- A submersible carries a 221 kg steel emergency weight under its keel. Two guides stop it from swinging, and must never hold it back once its latch opens.
- Each guide sits in a reamed 10 mm hole, at least 20 mm deep, in the lower edge of an aluminium beam 15.88 mm thick.
- Below it, the weight has a plain 22 mm through hole; its top face lies 0.2 mm under the beam.
- The boat may pitch 45 degrees either way, which puts about 670 N sideways on each guide.
- The weight's latch lug stands 0.5 mm in front of the beam and reaches 109 mm up its face. With the bow up, the lug takes the sideways load and not the guides.
- Expect rust, paint and silt.
- Six a year.

Release comes first, so the guide is a short cone and not a pin. It is 20 mm across at the top, with 1 mm of play all round in the hole. After 2 mm it tapers to 6 mm at the tip, 14 mm down. Its flank leans 30 degrees from the axis. With the bow 45 degrees down the weight first has to slip about 2 mm along the straight band. The guides hold it 36 mm above its centre of gravity, so it tips, and the top of its lug, 146 mm above that centre, lands on the beam. The two guides then press with 1580 N and the lug with 240 N, and the 1330 N that pull the weight down win only while the friction coefficient stays below 1330 / 1820 = 0.73. After that it pulls only 15 degrees off the flank, and slides away even with very rough surfaces. Dry or rusty steel can reach 0.8, so the band can hold the weight back, and the part as drawn misses the brief. The band must go, and the same taper start right at the beam; the limit is then about 1.5. With the bow 45 degrees up the lug meets the beam after 0.5 mm, before the guides' 1 mm of play is used up. The cone is no help then: the lug has to slip up to 109 mm down the beam's face, and that needs a friction coefficient below 1. A long parallel pin could jam as the weight tips.

The shank is 10.03 mm for a press fit, and 18 mm long. The lug's push as the weight tips raises the 670 N to about 900 N, so in shear it sees 900 / 78.5 = 11 MPa. The cone's flat back bears on the beam and overhangs its 15.88 mm edge a little, which does no harm.

I turn it from 316 bar, since rust on the guide itself is the one fault I can rule out.

The part in CadQuery (millimetres):

```python
"""Drop guide. A steep cone in a hole that drains: it lets go at up to 45 degrees of pitch, as long as the friction coefficient stays below 0.7. z runs down from the beam's lower edge."""

import cadquery as cq

GUIDE = (22, 14)

r, high = GUIDE[0] / 2 - 1, GUIDE[1]

result = (
    cq.Workplane("XZ")
    .polyline([(0, -18), (5.015, -18), (5.015, 0), (r, 0), (r, 2), (3, high), (0, high)])
    .close()
    .revolve(360, (0, 0), (0, 1))
    .faces("<Z")
    .edges()
    .chamfer(0.8)
)
```
